This post carries spring force from a fixed core to a turning plate in a hand puzzle, and stops the core drifting round. Along its axis from the puzzle's centre it meets a 6 mm core arm with a half-round dog from 12 to 17 mm, on which it must slide 1.2 mm inward without spinning; a 2.5 mm screw whose 4.8 mm head has its underside at 28.5 mm, over a 4.5 mm long spring of 4.5 mm diameter and a 5 × 0.5 mm washer; the feet of turning pieces, which pass 3.85 mm from the axis from 22.5 mm up to the plate; and the plate, with an 8.2 mm bore and a 12.9 mm round seat at 29.8 mm. Above that, four turning pieces form a round recess of 6.3 mm radius with its ceiling at 33.0 mm, and the post must catch just one of them, on the side away from the arm's dog, with 0.3 mm of play, against about 6 N sideways, yet let all four circle past; the spring gives 6 N, and 120,000 posts are needed yearly.

The plate turns against this post under spring load, so it is acetal, which slides well on other plastics. It is moulded split lengthwise, with a slide for the spring well and a pin for the bore.

The stem begins at 13.2 mm, 1.2 mm clear of the arm's shoulder, with a 5 mm half-round dog facing the core's. The spring and washer under the screw head put the well's floor at 23.5 mm. The well is 5.2 mm wide there, so the stem grows to 7.2 mm round it and keeps a wall of about 1 mm, still 0.25 mm clear of the passing feet and 0.5 mm clear of the plate's bore.

A 12.6 mm flange, 1.2 mm thick, sits in the plate's seat. On it stands an arc of 6 mm radius with a 1.5 mm wall, its top at 32.7 mm, which gives 0.3 mm of play outward and upward. It spans less than a quarter circle, so it meets one piece only. Because it is concentric with the post, the four can circle past, and slack in the dogs does no harm.

CAD program (FreeCAD, mm):

```python
"""Pillar."""

import math
import FreeCAD as App
import Part
from FreeCAD import Vector

WIDTH = 70  # across opposite oblong faces
LAYER = 15
PLAY = 0.2  # between layers; drawn open, though the springs close it where the pieces bear
WALL = 1.2
LEAD_IN = 0.5
ROOT = 0.4
DRAFT = 0.6
CAP = 1.5
ARM_D = 6
ARM_END = 12
DOG = 5
TAKE_UP = 1.2
PILLAR_D = 7.2
PILLAR_TOP = 31
FLANGE_D = 12.6
BUMP_R, BUMP_WALL, BUMP_BACK, BUMP_PLAY = 6, 1.5, 1.2, 0.3
WELL_D, WELL_FLOOR, BORE_D = 5.2, 23.5, 2.7
GAP = PLAY / 2
HALF = WIDTH / math.sqrt(2) - LAYER  # from the middle of the puzzle to a square face
FLANGE_UNDER = PILLAR_TOP - WALL


def tan(degrees):
    return math.tan(math.radians(degrees))


def turned(*profile):
    """A profile of (radius, height) revolved about the Z axis."""
    points = [Vector(r, 0, z) for r, z in profile]
    face = Part.Face(Part.makePolygon(points + points[:1]))
    return face.revolve(Vector(0, 0, 0), Vector(0, 0, 1), 360)


def dog_cut():
    """Takes half of a stem away, from its tip at the origin up; the other half stays, as a dog."""
    points = [
        Vector(-ARM_D, -ARM_D, 0),
        Vector(GAP + DOG * tan(DRAFT), -ARM_D, 0),
        Vector(GAP, -ARM_D, DOG),
        Vector(-ARM_D, -ARM_D, DOG),
    ]
    face = Part.Face(Part.makePolygon(points + points[:1]))
    block = face.extrude(Vector(0, 2 * ARM_D, 0))
    root = [e for e in block.Edges if e.CenterOfMass.isEqual(Vector(GAP, 0, DOG), 1e-6)]
    return block.makeFillet(ROOT, root)


tip = ARM_END + TAKE_UP
pillar = turned(
    (BORE_D / 2 + GAP, tip),
    (ARM_D / 2, tip),
    (ARM_D / 2, WELL_FLOOR - 2 * WALL),
    (PILLAR_D / 2, WELL_FLOOR - WALL - PLAY),
    (PILLAR_D / 2, FLANGE_UNDER),
    (FLANGE_D / 2, FLANGE_UNDER),
    (FLANGE_D / 2, PILLAR_TOP),
    (WELL_D / 2 + GAP, PILLAR_TOP),
    (WELL_D / 2, WELL_FLOOR),
    (BORE_D / 2, WELL_FLOOR),
)
# both rims of the flange's underside
rims = [e for e in pillar.Edges if e.CenterOfMass.isEqual(Vector(0, 0, FLANGE_UNDER), 1e-6)]
pillar = pillar.makeFillet(ROOT, rims)

# catches one of the four turning pieces above, and stops the core drifting round
bump_height = HALF - CAP - BUMP_PLAY - PILLAR_TOP
quadrant = Part.makeBox(BUMP_R, BUMP_R, bump_height, Vector(BUMP_BACK, BUMP_BACK, 0))
ring = Part.makeCylinder(BUMP_R, bump_height).cut(
    Part.makeCylinder(BUMP_R - BUMP_WALL, bump_height)
)
bump = ring.common(quadrant)
upright = [e for e in bump.Edges if abs(e.CenterOfMass.z - bump_height / 2) < 1e-6]
bump = bump.makeFillet(LEAD_IN, upright)
top = [e for e in bump.Edges if abs(e.CenterOfMass.z - bump_height) < 1e-6]
bump = bump.makeFillet(PLAY, top)
bump.Placement = App.Placement(Vector(0, 0, PILLAR_TOP), App.Rotation(Vector(0, 0, 1), -45))

result = pillar.fuse(bump).cut(dog_cut().translated(Vector(0, 0, tip)))
Part.show(result)
```
